A short pipe takes high-purity gas from a tee up into the pressure regulator of a wall panel, at 207 bar in use and 310 bar on proof, in a shelter between -40 and +74 °C. The two port faces are 39 mm apart on one axis, and both ports are 1/4 NPT female, taped and made up 9.3 mm deep, with up to one more turn of 1.4 mm to bring the tee into line; a spanner must be able to hold the pipe while either joint is tightened. The regulator's inlet drilling is 3.5 mm across and should remain the narrower passage, and the yearly need is 1,000.

With 39 mm between the faces and 9.3 mm of thread made up in each, the nipple is 57.6 mm long. The threads are cut 11.5 mm long, so the tee can be turned on to its proper angle without running out of thread.

One pair of flats serves both joints. They are 15 mm long and 12 mm apart, in the middle, which leaves 12 mm to the port face on either side for the spanner. As nothing stands out beyond the 13.72 mm pipe diameter, the part can be turned from slim 316L bar with little waste. The flats are then milled and the part electropolished for the clean gas.

The 7 mm bore has four times the area of the regulator's 3.5 mm drilling. It leaves 2.5 mm of wall under the flats. A 1.2 mm chamfer at each end leads the thread in.

The model, in CadQuery:

```python
"""Nipple."""

import cadquery as cq

VALVE_Y = -45
REG_Y = 46
NPT_D = 13.72
NPT_PITCH = 1.411
NPT_LEAD = 1.2
NPT_HAND_TIGHT, NPT_TURNS = 5.8, 2.5  # and so many turns with the spanner
NPT_ENGAGED = round(NPT_HAND_TIGHT + NPT_TURNS * NPT_PITCH, 1)
TEE_BRANCH = 27
PIPE_BORE, FLATS_AF, FLATS_L = 7, 12, 15
REG_D = 50


def flats(af, z0, z1, size=60):
    """Two spanner flats that face along x."""
    return (
        cq.Workplane("XY", origin=(0, 0, z0))
        .pushPoints([(side * (af + size) / 2, 0) for side in (-1, 1)])
        .rect(size, size)
        .extrude(z1 - z0)
    )


NIPPLE_Y = VALVE_Y + TEE_BRANCH - NPT_ENGAGED
NIPPLE_L = REG_Y - REG_D / 2 + NPT_ENGAGED - NIPPLE_Y

result = (
    cq.Workplane("XY")
    .circle(NPT_D / 2)
    .extrude(NIPPLE_L)
    .edges("%CIRCLE")
    .chamfer(NPT_LEAD)
    .cut(flats(FLATS_AF, (NIPPLE_L - FLATS_L) / 2, (NIPPLE_L + FLATS_L) / 2))
    .faces(">Z")
    .workplane()
    .hole(PIPE_BORE)
)
```
